To brake an air cylinder's piston, trapped air is let out through a hole that the fitter can throttle. Design the adjusting screw for that hole. Heights are above the seat's edge.

- Seat: 8 mm hole, with a 9 mm bore above it up to 1.5. The air arrives from one side, through a 9 mm drilling centred at 5.
- Thread in the cover: M10x1 from 1.5 to 19.
- Plain bore of 12 from 19 to the open face at 40.
- A snap ring of 1 mm wire, centred at 35.2 in the 12 bore, must stop the screw from coming out.
- O-ring 9.5 × 1.5 seals the bore and holds the setting.
- Flow: from shut to the full 50 mm² of the seat, with fine control.
- Pressure up to 15 bar, unoiled air, aluminium cover.
- Adjusted with a hand key from the face.
- 24,000 a year.

Everything here is round except the key, so it is turned from brass bar, with a 4 mm hexagon socket broached in the top, and nickel plated.

A cone from 3.5 to 8.5 over 5.5 closes the 8 mm seat. At 7.5 of lift the gap past its tip is about 61 mm², more than the seat itself, so the needle no longer throttles. With a 1 mm pitch that takes seven and a half turns.

The length of 32.5 follows from the snap ring: the head's bevel meets the wire at that lift. The thread engages 13 when shut, part of it across the air's drilling, and still 7 when open.

The head is 11.85 across in the 12 bore. Its groove at 9.6 squeezes the O-ring by 20 per cent, enough to seal and to add friction against vibration. An 8.5 neck under the head gives the threading tool its run-out.

The model, in build123d:

```python
"""Cushion needle: z runs up from its tip, which lies 4.95 below the seat's edge when shut."""

from build123d import *

VALVE_D = 12
VALVE_M = 10
VALVE_PITCH = 1
NEEDLE_L, NEEDLE_HEAD_D, NEEDLE_HEAD, NEEDLE_BEVEL = 32.5, VALVE_D - 0.15, 8, 0.5
NEEDLE_KEY, KEY_DEPTH, KEY_PILOT = 4, 3, 4  # hexagon socket
TIP_D, STEM_D, CONE_L, STEM_L, NECK_D, NECK_W = 3.5, 8.5, 5.5, 8.5, 8.5, 2
NEEDLE_GLAND_D, NEEDLE_GLAND_Z = 9.6, 27


def turned(*outline):
    """A solid of revolution about z, from the corners (diameter, z) of its section."""
    with BuildPart() as solid:
        with BuildSketch(Plane.XZ):
            with BuildLine():
                Polyline([(d / 2, z) for d, z in outline], close=True)
            make_face()
        revolve(axis=Axis.Z)
    return solid.part


def ring(inner, outer, z, width):
    return turned((inner, z), (outer, z), (outer, z + width), (inner, z + width))


def stepped(start, *steps):
    """Cylinders in a row along z: each step is a diameter and the z at which it ends."""
    outline = [(0, start)]
    for d, end in steps:
        outline += [(d, outline[-1][1]), (d, end)]
    return turned(*outline, (0, outline[-1][1]))


neck = NEEDLE_L - NEEDLE_HEAD
with BuildPart() as needle:
    add(turned((0, 0), (TIP_D, 0), (STEM_D, CONE_L), (STEM_D, STEM_L), (VALVE_M, STEM_L + VALVE_PITCH), (VALVE_M, neck),
               (NEEDLE_HEAD_D, neck), (NEEDLE_HEAD_D, NEEDLE_L - NEEDLE_BEVEL), (NEEDLE_HEAD_D - 2 * NEEDLE_BEVEL, NEEDLE_L),
               (0, NEEDLE_L)))
    add(ring(NECK_D, VALVE_D, neck - NECK_W, NECK_W), mode=Mode.SUBTRACT)
    add(ring(NEEDLE_GLAND_D, VALVE_D, NEEDLE_GLAND_Z, NECK_W), mode=Mode.SUBTRACT)
    with BuildSketch(Plane.XY.offset(NEEDLE_L)):
        RegularPolygon(NEEDLE_KEY / 2, 6, major_radius=False)
    extrude(amount=-KEY_DEPTH, mode=Mode.SUBTRACT)
    add(stepped(NEEDLE_L, (NEEDLE_KEY + 0.1, NEEDLE_L - KEY_PILOT)), mode=Mode.SUBTRACT)

result = needle.part
```
